A wheel turret in a robot mop may swivel to the left (anticlockwise from above) but never to the right. The chassis wall round it has ratchet teeth; this part, carried by the turret, works against them. Origin: the turret's axis, z = 0 at the part's seat.

1. Seat: a boss for a 2.6 mm screw at (45, -6) and a peg of 2.4 mm, 2.6 mm high, at (45, 6).
2. Ratchet: 36 saw teeth, 53.6 mm radius in the valleys and 52.5 mm at the crests, with radial steep faces that block a turn to the right.
3. The turret's body fills everything inside 37 mm radius.
4. Blocking torque: 90 N mm.
5. Only about 20 N mm is available to swivel the turret to the left, most of it used by its bearing, so drag must be small.
6. It has to click for years without a separate spring.

One acetal moulding is pawl and spring together. A foot 18 mm long and 6 mm wide takes the screw and the peg, so it cannot twist. From it a straight leaf, 0.9 mm thick and 2.6 mm high, runs to a tip at -33°.

To the right, the leaf is a strut against a steep face. The face takes 90 / 53 = 1.7 N, and the leaf, 33° off the tangent, 1.7 / cos 33° = 2.0 N. Over its free 20.4 mm, held at the foot only, it would buckle at 2.47 × 2,800 × 0.158 / 20.4² = 2.6 N, and a tip lodged in a tooth raises that several times.

To the left, the tip rides over the crests. It is drawn to 53.9 mm radius, so it always presses lightly and falls into each valley. At a crest it is bent by about 1.6 mm, which takes 3 × 2,800 × 0.158 × 1.6 / 20.4³ = 0.25 N and strains the acetal by 0.5%. Both are low enough for little drag and long life.

The model, in CadQuery:

```python
"""Turret pawl. A leaf that points at the ratchet's steep faces, on a foot with a screw and a peg."""

from math import cos, radians, sin
import cadquery as cq

SCREW_D = 2.6
RATCHET_R = 53.7
PAWL_TIP_ANGLE = -33
PAWL_HIGH = 2.6
PAWL_LEAF = 0.9
PAWL_PRELOAD = 0.3
PAWL_SCREW = (45, -6)
PAWL_PEG = (45, 6)
PEG_D = 2.4


def polar(r, angle):
    return r * cos(angle), r * sin(angle)


tip, angle, (x, y) = RATCHET_R + PAWL_PRELOAD - 0.1, radians(PAWL_TIP_ANGLE), PAWL_SCREW
leaf = (
    cq.Workplane("XY")
    .polyline([(x + PAWL_LEAF / 2, y), (x - PAWL_LEAF / 2, y), polar(tip - PAWL_LEAF / cos(angle), angle), polar(tip, angle)])
    .close()
    .extrude(PAWL_HIGH)
)
pawl = (
    cq.Workplane("XY")
    .pushPoints([(x, (y + PAWL_PEG[1]) / 2)])
    .slot2D(PAWL_PEG[1] - y + 6, 6, 90)
    .extrude(PAWL_HIGH)
    .union(leaf)
    .pushPoints([PAWL_SCREW])
    .circle(SCREW_D / 2 + 0.1)
    .cutThruAll()
    .pushPoints([PAWL_PEG])
    .circle(PEG_D / 2 + 0.08)
    .cutThruAll()
)

result = pawl
```
